A carriage travels 1050 mm overhead between two bays of a machine. The part wanted here spans the machine and carries the carriage's rail.

- It rests on two level cross rails, each 60 mm wide. Their outer faces are 1950 mm apart, and covers need 20 mm at each end.
- Angle brackets hold it with M6 screws 43 mm from those outer faces.
- A size 20 profile rail, 1360 mm long with M5 screws every 60 mm, goes on one upright face, its axis 60 mm above the cross rails.
- Carriage and load weigh 17 kg. Sag under them must stay below 1 mm.
- A motor plate, an idler plate and three switches hang underneath, and a cable tray and a box sit behind. All must be adjustable lengthwise.
- There is 165 mm of height above the cross rails.
- 120 a year.

Many items must be set along this beam, so slots in its faces save a long list of drilled and tapped holes. Standard 40 x 80 mm aluminium T-slot profile, standing upright, is sawn to 1898 mm. That leaves 26 mm to the outer face at each end.

The 80 mm faces have two slots, 20 mm above and below the middle. The upper one is 60 mm above the cross rails, exactly on the rail's axis. The lower one takes the end brackets. The slot underneath holds the belt plates and switches.

Between brackets 1864 mm apart, 17 kg at mid-span gives 167 N x 1864³ / (48 x 70 000 x 754 000) = 0.43 mm of sag. Lying flat, the same profile would be much softer, and its upright face too low for the rail. The carriage also twists the beam, because it hangs to one side; that movement is still to be measured.

CAD program (FreeCAD, mm):

```python
"""Beam. The origin is the middle of its length and section; Z runs along it, and Y is up as it is fitted."""

import FreeCAD as App
import Part
from FreeCAD import Vector

BOTH = (-1, 1)
LENGTH = 1950
MID_Y = LENGTH / 2
BEAM = (40, 80)
BEAM_END = 26
SLOT = [(4.1, 0), (4.1, 2.5), (8, 2.5), (8, 5.5), (4, 9.5)]  # half of a slot 8: across, depth
SLOT_OFFSET = 20
BEAM_CORE = [(s * x, s * y) for s in BOTH for x, y in ((8, -28), (8, -9.5), (17.5, -9.5), (17.5, 9.5), (8, 9.5), (8, 28))]


def grid(a, b, x=0, y=0):
    """The four corners of a rectangle a x b about (x, y)."""
    return [(x + i * a / 2, y + j * b / 2) for i in BOTH for j in BOTH]


def outline(points, *voids):
    wires = [Part.makePolygon([Vector(x, y, 0) for x, y in [*loop, loop[0]]]) for loop in (points, *voids)]
    return Part.makeFace(wires, "Part::FaceMakerBullseye")


def slotted(w, h, offsets=(0,)):
    """The outline of a T-slot profile; offsets place the slots of the two faces that are h long."""
    mouth, points = [(-u, d) for u, d in SLOT] + SLOT[::-1], []
    for (nx, ny), reach, half, slots in (((1, 0), w / 2, h / 2, offsets), ((0, 1), h / 2, w / 2, (0,)), ((-1, 0), w / 2, h / 2, offsets), ((0, -1), h / 2, w / 2, (0,))):
        points += [(nx * (reach - d) - ny * u, ny * (reach - d) + nx * u) for u, d in [(-half, 0)] + [(s + u, d) for s in slots for u, d in mouth]]
    return points


def square(side, x=0, y=0):
    return [(x + i * side / 2, y + j * side / 2) for i, j in ((-1, -1), (1, -1), (1, 1), (-1, 1))]


def beam_voids():
    return [BEAM_CORE, *[square(7, x, y) for x, y in grid(28, 68)]]


profile = outline(slotted(*BEAM, (-SLOT_OFFSET, SLOT_OFFSET)), *beam_voids())
profile.translate(Vector(0, 0, BEAM_END - MID_Y))
beam = profile.extrude(Vector(0, 0, 2 * (MID_Y - BEAM_END)))

result = beam
Part.show(result)
```
